In a miniature linkage, this flat pad hangs under the tip of a driven arm and pulls or pushes two links through silicone joints.

- Datum: midway between the two joint centres, which are 1.6 mm apart along y. x points outward, to the arm.
- The pad's inner edge is at x = 0.2. Each joint is 0.4 mm thick and ends in a disc of 0.7 mm diameter at x = 0.585, behind a neck 0.4 mm wide. It is cast in place, in a primed pocket and round a metal post of 0.35 mm diameter in the disc's middle, and must be held by shape, flush with both faces.
- The arm's tip covers x = 1.3 to 5.3 and is 2.2 mm wide. It is glued on from above.
- Load: 65 mN along x and 19 mN vertically.
- Three other pads belong to the same linkage. This one must be recognisable under a microscope, so that the linkage is mounted the right way round.
- Five a year, indoors.

The load is small, so the joints and the glued area set the size. The pad is 0.4 mm 6061 sheet, as thick as the joints, laser-cut and then anodised dark. Laser cutting needs no tool, which suits five a year.

It is 2.8 mm long, so it lies under the arm's tip for 1.7 mm. The 1.7 × 2.2 mm of adhesive carries 65 mN at about 0.02 MPa.

At 3.9 mm wide, 0.8 mm of metal stands outside each 0.7 mm pocket and 0.9 mm between them. The pocket's throat is 0.4 mm, narrower than the disc, and the post keeps the rubber from squeezing through it, so the joint is locked in along x and y. Vertically the part as drawn misses the need: the straight walls give no hold by shape. There only the rubber's bond carries the load, so the pockets must be primed before casting. The two pockets have about 1.6 mm² of wall, which takes 19 mN at about 0.01 MPa. To hold the joint by shape vertically too, the round of each pocket must be countersunk at 90° from both faces, to 0.8 mm diameter, before anodising. The rubber fills the bevels flush, and the throat stays 0.4 mm. On either face the two bevels offer about 0.2 mm², which takes 19 mN at about 0.1 MPa.

Two 0.45 mm holes, 1.4 mm apart, mark this pad. They sit 2.0 mm from the joint line, well clear of the pockets, and take less than a tenth of the glued area.

The part in build123d (millimetres):

```python
"""Rear pad."""

from build123d import *

WAFER = 0.4
PAD_L = 2.8
Y_PAD_W = 3.9
Y_PITCH = 1.6
Y_MARK_D, Y_MARK_AT, Y_MARK_PITCH = 0.45, 1.8, 1.4  # the rear pad's two holes
NECK_L, NECK_W = 0.4, 0.4
RING_PITCH = 1.17
POCKET_D = 0.7
RING_AT = RING_PITCH / 2
OUTWARD = (Align.MIN, Align.CENTER)


def row(count, pitch):
    return [(k - (count - 1) / 2) * pitch for k in range(count)]


def dog_bone():
    """The outline of a soft joint, along x about its centre."""
    with BuildSketch() as bone:
        Rectangle(RING_PITCH, NECK_W)
        with Locations((-RING_AT, 0), (RING_AT, 0)):
            Circle(POCKET_D / 2)
    return bone.sketch


width = Y_PAD_W
pitch = Y_PITCH
mark_d = Y_MARK_D
marks = [(Y_MARK_AT, y) for y in row(2, Y_MARK_PITCH)]

pocket = dog_bone()
with BuildPart() as plate:
    with BuildSketch():
        with Locations((NECK_L / 2, 0)):
            Rectangle(PAD_L, width, align=OUTWARD)
        with GridLocations(0, pitch, 1, 2):
            add(pocket, mode=Mode.SUBTRACT)
        for x, y in marks:
            with Locations((NECK_L / 2 + x, y)):
                Circle(mark_d / 2, mode=Mode.SUBTRACT)
    extrude(amount=WAFER / 2, both=True)

result = plate.part
```
